A toy robot's two eyes glow blue through openings in a dark visor. One piece brings the light forward from the LEDs.

Datum: the middle of the head, u across, v up, z forward, in mm.
- Circuit board: its front face is at z = 12, with an LED behind each eye. The two pins of a socket on its back are soldered on the front, at (±0.75, −1).
- Visor: the back of its two screw ears is at z = 13.5. Its outer face curves back from z = 28 at the eyes' inner ends to about 26.3 at their outer ends.
- Openings: ellipses of 12.8 × 8 at z = 25.5, centred at (±11.7, −2.5), outer ends raised 6°, narrowing forward by 2° a side.
- Two 2.2 mm screws at (±10, 13) pass through board, this piece and visor into the head.
- A child will press on the eyes.
- 60,000 a year.

The stack leaves 1.5 mm between board and visor ears, and that sets the plate's thickness. Two ears with 2.5 mm holes share the visor's screws, so the eyes need no fastening of their own.

I use blue-tinted polycarbonate: it passes the light and is tough enough for fingers. The piece is injection-moulded and parted at its flat back.

From the plate two elliptical eyes stand forward by nearly 15 mm at their inner ends and 13 mm at their outer ends. They follow the openings' 2° taper with 0.1 mm play and end 0.15 mm proud of the visor, so the eyes read as separate lenses.

Solid eyes of that size would sink and hold voids. I hollow them from behind, to side walls of 1.2 mm and a front of about 1.4 mm. The LEDs shine straight into the hollows. A push on an eye goes into the plate, which the board backs. The board hangs from the two screws, 15.5 mm above the middles of the eyes, so a push also tips board and plate back. Within a few tenths of a millimetre the eye's underside meets the edge of its opening, about 15 mm in front of the board. The visor there bears at most about as much as the finger presses: 15.5 / 15 = 1.03 times, if the screws' grip is left out. What their grip takes off the visor bends the board and the plate's ears at the screws. A slot 7.2 mm wide divides the plate's middle, from the top down to 3.3 mm from its lower edge. It clears the soldered pins of the board's socket.

CAD program (FreeCAD, mm):

```python
"""Eye diffuser."""

import math
import FreeCAD as App
import Part
from FreeCAD import Vector

DRAFT = 1.5
CLEAR_D = 2.5
HEAD = [(0, -23), (13, -22.8), (23.6, -20.3), (28.8, -11.5), (30, 0), (28.5, 10.5), (23, 18.3), (12.5, 22.2), (0, 23)]
FACE = [(0, -10), (4.2, -9.8), (7.6, -8.8), (9.5, -6), (10, -2.5), (9.3, 1), (7.3, 3.2), (4, 4.2), (0, 4.4)]
HEAD_FRONT = 28.5
EYE = (11.7, -2.5)
EYE_SIZE = (6.3, 3.9)
VISOR_SINK = 0.5
VISOR_SCREWS, VISOR_SEAT, VISOR_EAR = [(10, 13), (-10, 13)], 15, 1.5


def both(half):
    """A whole outline from its right half, given from the middle to the middle."""
    return [*half[1:], *((-u, v) for u, v in half[-2:0:-1]), half[0]]


def knots(points):
    spacing = [0.0]
    for a, b in zip(points, [*points[1:], points[0]]):
        spacing.append(spacing[-1] + math.dist(a, b) ** 0.75)
    return spacing


def slopes(points, spacing):
    """The tangents of the closed spline through points."""
    spline = Part.BSplineCurve()
    spline.interpolate(Points=[Vector(*p) for p in points], PeriodicFlag=True, Parameters=spacing)
    return [spline.getD1(t)[1] for t in spacing]


def inset(points, by):
    """The smooth outline through points, moved inward."""
    way = math.copysign(1, sum(a[0] * b[1] - b[0] * a[1] for a, b in zip(points, [*points[1:], points[0]])))
    return [(u - way * by * t.y / t.Length, v + way * by * t.x / t.Length) for (u, v), t in zip(points, slopes(points, knots(points)))]


def bezier_edge(poles):
    curve = Part.BezierCurve()
    curve.setPoles(poles)
    return curve.toShape()


def bezier_face(net):
    """A bicubic face from four rows of four poles."""
    surface = Part.BezierSurface()
    surface.increase(3, 3)
    for i, row in enumerate(net, 1):
        for j, pole in enumerate(row, 1):
            surface.setPole(i, j, pole)
    return surface.toShape()


def mound(base, top, z0, z1, wall=0.0, full=2.0):
    """A drafted body that rounds over from the outline base at z0 to a flat top at z1. full: 2 is elliptical, more is squarer.
    With wall: the room inside, open at the bottom."""
    way, spacing = math.copysign(1, z1 - z0), knots(base)
    start, end = z0 - way * 0.5 * (wall > 0), z1 - way * wall
    lean = math.tan(math.radians(DRAFT)) * abs(z1 - z0)
    foot, head, crown = inset(base, wall), inset(base, wall + lean), inset(top, wall * 0.45)
    pull = (2 ** (-1 / full) - 0.5) / 0.375
    rows = []
    for to_head, to_crown, rise in ((0, 0, 0), (pull, 0, pull * 0.95), (pull, 1 - pull, 0.985), (0, 1, 1)):
        plan = [[f * (1 - to_head - to_crown) + h * to_head + c * to_crown for f, h, c in zip(*ends)] for ends in zip(foot, head, crown)]
        ring = [Vector(u, v, start + rise * (end - start)) for u, v in (*plan, plan[0])]
        ways = slopes(ring[:-1], spacing)
        rows.append([[a, a + p * ((t1 - t0) / 3), b - q * ((t1 - t0) / 3), b] for a, b, p, q, t0, t1 in zip(ring, ring[1:], ways, ways[1:], spacing, spacing[1:])])
    caps = [Part.Face(Part.Wire([bezier_edge(span) for span in row])) for row in (rows[0], rows[-1])]
    skin = Part.makeCompound([*caps, *(bezier_face(net) for net in zip(*rows))])
    skin.sewShape()
    return Part.Solid(skin.Shells[0])


def pin(at, d, z0, z1):
    """Round, d across, from z0 to z1."""
    return Part.makeCylinder(d / 2, z1 - z0, Vector(*at, z0))


def slab(u0, u1, v0, v1, z0, z1, radius):
    """A block with these sides and rounded upright edges."""
    box = Part.makeBox(u1 - u0, v1 - v0, z1 - z0, Vector(u0, v0, z0))
    return box.makeFillet(radius, [e for e in box.Edges if e.BoundBox.ZLength > (z1 - z0) / 2])


def skull(wall=0.0):
    return mound(both(HEAD), both(FACE), 0, HEAD_FRONT, wall, 2.6)


def eye(s, grow, z0, z1):
    def ring(z):
        by = grow + math.tan(math.radians(2)) * (HEAD_FRONT - 3 - z)
        edge = Part.Ellipse(Vector(0, 0, 0), EYE_SIZE[0] + by, EYE_SIZE[1] + by).toShape()
        edge.Placement = App.Placement(Vector(s * EYE[0], EYE[1], z), App.Rotation(Vector(0, 0, 1), 6 * s))
        return Part.Wire([edge])
    return Part.makeLoft([ring(z0), ring(z1)], True, True)


DIFFUSER_Z = VISOR_SEAT - 2 * VISOR_EAR

plate = slab(-20.5, 20.5, -8.3, 10.5, DIFFUSER_Z, DIFFUSER_Z + VISOR_EAR, radius=3)
ears = [slab(u - 3, u + 3, 7.8, v + 2.8, DIFFUSER_Z, DIFFUSER_Z + VISOR_EAR, radius=1.2) for u, v in VISOR_SCREWS]
diffuser = plate.multiFuse(ears).removeSplitter()

outside = skull(VISOR_SINK - 0.15)
diffuser = diffuser.multiFuse([eye(s, 0, DIFFUSER_Z + 1, 32).common(outside) for s in (1, -1)]).removeSplitter()

inside = skull(VISOR_SINK + 1.3)
tools = [eye(s, -1.2, DIFFUSER_Z - 1, 32).common(inside) for s in (1, -1)]
tools += [pin(at, CLEAR_D, 10, 17) for at in VISOR_SCREWS]
tools.append(slab(-3.6, 3.6, -5, 11, 10, 17, radius=0.8))
for tool in tools:
    diffuser = diffuser.cut(tool)

result = diffuser.removeSplitter()
Part.show(result)
```
